- Draws solvent fumes out of a spin coater's bowl and must not swallow the liquid in it.
- Heights in mm from the bowl block's underside, on the pipe's axis.
- Bowl block, PTFE: M20 x 1.5 through hole; floor at 14.4. An O-ring 21 x 2 sits in a pocket 25 across and 1.5 deep at the underside. The pipe is screwed in from below.
- Deck beneath the block: 35 hole, 9.5 thick.
- Hood: screws on from above by M10 x 1, rests at 33 and is 7 thick at the thread. Its skirt, bore 28, hangs down to 21.
- A spinning wafer passes overhead at 50.5.
- Hose below the deck: bore 16, held by a spring clip 12 wide.
- Meets resist, PGMEA, acetone and isopropanol, liquid and vapour. No load but the hose's pull.
- 200 needed a year.

Fumes have to enter above any liquid and behind the hood's skirt. I close the pipe at the top and let them in through an 8 mm cross hole centred at 26 mm. Its lower edge is 7.6 mm above the bowl's floor, and the skirt, reaching down to 21 mm, covers it. The two openings add up to 100 mm², against 95 mm² for the 11 mm bore, so they do not throttle it.

PTFE withstands all four liquids and matches the block it screws into. The pipe is turned from rod; the flats are milled and the cross hole drilled in a jig.

A 30 mm collar closes the O-ring's pocket from below and squeezes the ring from 2 to 1.5 mm. It passes the deck's hole with 2.5 mm all round, and two flats 27 mm apart take a spanner.

The hose goes on a 16 mm spigot, 20 mm long, with a 17 mm barb near its tip. Behind the barb 15 mm is left, enough for the 12 mm clip. The top ends at 40 mm, 10.5 mm below the wafer.

The part in build123d (millimetres):

```python
"""Exhaust standpipe."""

from build123d import *

DRILL_POINT = 0.3  # length of a point of 118 degrees, in diameters
STANDPIPE_THREAD = (20, 1.5)
STANDPIPE_COLLAR_D = 30
STANDPIPE_COLLAR = 12
STANDPIPE_H, STANDPIPE_ROOF, STANDPIPE_THREAD_END, STANDPIPE_PORT_D, STANDPIPE_PORT_H, STANDPIPE_FLATS = 40, 29, 15, 8, 26, 27
HOOD_Z = 33
HOOD_THREAD = (10, 1)
SPIGOT_D = 16
SPIGOT_L = 20
EXHAUST_BORE = 11
BARB_D = 17
BARB_L = 5
FLIP = Rot(180, 0, 0)
TO_RIGHT = Rot(0, 90, 0)
BELOW = (Align.CENTER, Align.CENTER, Align.MAX)


def outline(*corners, plane=Plane.XY):
    """A polygon; a third number rounds that corner."""
    with BuildSketch(plane) as sketch:
        turn = sum(a[0] * b[1] - a[1] * b[0] for a, b in zip(corners, corners[1:] + corners[:1]))
        Polygon(*[c[:2] for c in (corners if turn > 0 else corners[::-1])], align=None)
        for corner in corners:
            if len(corner) == 3:
                fillet(sketch.vertices().sort_by_distance((*corner[:2], 0))[0], corner[2])
    return sketch.sketch


def profile(*corners):
    """Half the section of a turned piece, as radius and height."""
    return outline(*corners, plane=Plane.XZ)


def drill(places, d, depth):
    """Holes that end in the drill's point, running down each place's z."""
    with BuildPart() as tool:
        revolve(profile((0, 0), (d / 2, 0), (d / 2, -depth), (0, -depth - DRILL_POINT * d)), Axis.Z)
    with Locations(*places):
        add(tool.part, mode=Mode.SUBTRACT)


def bore(places, d, depth):
    """Flat-bottomed holes."""
    with Locations(*places):
        Cylinder(d / 2, depth, align=BELOW, mode=Mode.SUBTRACT)


def groove(root, start, width):
    """A turned groove, down to that radius and upward from that height."""
    revolve(profile((root, start), (2 * root, start), (2 * root, start + width), (root, start + width)), Axis.Z, mode=Mode.SUBTRACT)


def barbed_spigot(root):
    """The corners of a hose spigot that hangs from that height, from its tip on."""
    spigot, barb, tip = SPIGOT_D / 2, BARB_D / 2, root - SPIGOT_L
    return [(0, tip), (spigot - 0.5, tip), (barb, tip + BARB_L - 1), (barb, tip + BARB_L), (spigot, tip + BARB_L), (spigot, root)]


thread, relief, end = STANDPIPE_THREAD[0] / 2, 2 * STANDPIPE_THREAD[1], -STANDPIPE_COLLAR - SPIGOT_L
neck, collar, stub = thread - 1, STANDPIPE_COLLAR_D / 2, HOOD_THREAD[0] / 2
with BuildPart() as pipe:
    revolve(profile(*barbed_spigot(-STANDPIPE_COLLAR), (collar, -STANDPIPE_COLLAR), (collar, 0), (neck, 0), (neck, relief), (thread, relief),
                    (thread, STANDPIPE_THREAD_END - 1), (neck, STANDPIPE_THREAD_END), (neck, HOOD_Z), (stub, HOOD_Z), (stub, STANDPIPE_H - 0.7),
                    (stub - 0.7, STANDPIPE_H), (0, STANDPIPE_H)), Axis.Z)
    groove(stub - 0.7, HOOD_Z, 2 * HOOD_THREAD[1])
    drill([Pos(0, 0, end) * FLIP], EXHAUST_BORE, STANDPIPE_ROOF - end)
    bore([Pos(thread, 0, STANDPIPE_PORT_H) * TO_RIGHT], STANDPIPE_PORT_D, 2 * thread)
    with GridLocations(0, STANDPIPE_FLATS + 10, 1, 2):
        Box(30, 10, STANDPIPE_COLLAR, align=BELOW, mode=Mode.SUBTRACT)

result = pipe.part
```
